Needed: the outer panel of a litter robot's front door, ten a year.

Datum is the middle of the door opening's lower edge. The opening is 474 mm wide and 572 mm high, with lower corners of 32 mm radius; an even gap should show. Behind the panel a frame of 20 mm tubes supports it, uprights centred 208 mm either side and cross tubes 36 and 541 mm up.

A lock barrel, 19 mm with level flats 16 mm apart, sits 178 mm towards the free edge and 396 mm up, and must not turn. A camera's round-ended nose, 133.4 x 33.4 mm and 2 mm deep, comes through flush at the middle, 91 mm up. The door has no handle: four fingers must find a hold at the free edge, about 280 mm up. Rain, salt air, and shoves of 100 N. A rubber lip, 18 mm wide and 2 mm thick, is glued behind the panel's top and free edge and closes the gap there against rain; fingers push it aside.

The camera's nose is 2 mm deep and should end flush, so the panel is 2 mm sheet. 5052-H32 stands salt air, and powder coating gives the colour. The tubes behind make it stiff, so it stays flat and one laser cut makes everything but the rounded edges of the finger notch.

It measures 466 x 564 mm, which leaves 4 mm all round; the lower corners have a 28 mm radius to keep that gap even.

At the free edge a notch 84 mm high and 8 mm deep gives, with the gap, 12 mm for four fingertips. The laser would leave its edges sharp where the fingers pull, so they are rounded by 0.5 mm on both faces before coating. The lock's hole is cut 19.4 mm with flats 16.4 mm apart, so the barrel can't turn with the key. Powder coating, 0.06 to 0.1 mm thick, would take up a play of 0.1 mm on each side; of the 0.2 mm cut here it leaves 0.1 to 0.14 mm, so this hole needs no masking. The window is 134 x 34 mm, 0.3 mm larger all round than the camera's nose.

The part in CadQuery (millimetres):

```python
"""Front skin. z = 0 is the floor, 399 mm below the brief's datum; x points outward from the outer face, and the free edge is at -y."""

import cadquery as cq

SKIN_T = 2
WINDOW = (134, 34)
FRONT_WINDOW_Z = 490
END_DOOR_Y, END_DOOR_LOW, END_DOOR_HIGH, END_DOOR_R = 233, 403, 967, 28
LOCK_Y, LOCK_Z, FINGER_Z, FINGER_NOTCH = 178, 795, 680, (8, 84)

window = True

skin = (
    cq.Workplane("YZ")
    .center(0, (END_DOOR_LOW + END_DOOR_HIGH) / 2)
    .rect(2 * END_DOOR_Y, END_DOOR_HIGH - END_DOOR_LOW)
    .extrude(-SKIN_T)
    .edges("|X").edges(">Z").fillet(2)
    .edges("|X").edges("<Z").fillet(END_DOOR_R)
)

notch = (
    cq.Workplane("YZ")
    .center(-END_DOOR_Y, FINGER_Z)
    .rect(2 * FINGER_NOTCH[0], FINGER_NOTCH[1])
    .extrude(-SKIN_T)
    .edges("|X").fillet(FINGER_NOTCH[0] - 1)
)
skin = skin.cut(notch)

# 19 mm cam lock hole with flats, with room for the coating
lock_plane = cq.Workplane("YZ").center(-LOCK_Y, LOCK_Z)
lock = lock_plane.circle(9.7).extrude(-SKIN_T).intersect(
    cq.Workplane("YZ").center(-LOCK_Y, LOCK_Z).rect(20, 16.4).extrude(-SKIN_T)
)
skin = skin.cut(lock)

if window:
    skin = skin.cut(
        cq.Workplane("YZ").center(0, FRONT_WINDOW_Z).slot2D(*WINDOW).extrude(-SKIN_T)
    )

notch_box = cq.selectors.BoxSelector(
    (-SKIN_T - 1, -END_DOOR_Y - 1, FINGER_Z - FINGER_NOTCH[1] / 2 - 1),
    (1, -END_DOOR_Y + FINGER_NOTCH[0] + 1, FINGER_Z + FINGER_NOTCH[1] / 2 + 1),
)
skin = skin.faces("|X").edges(notch_box).fillet(0.5)  # bare fingers pull here

result = skin
```
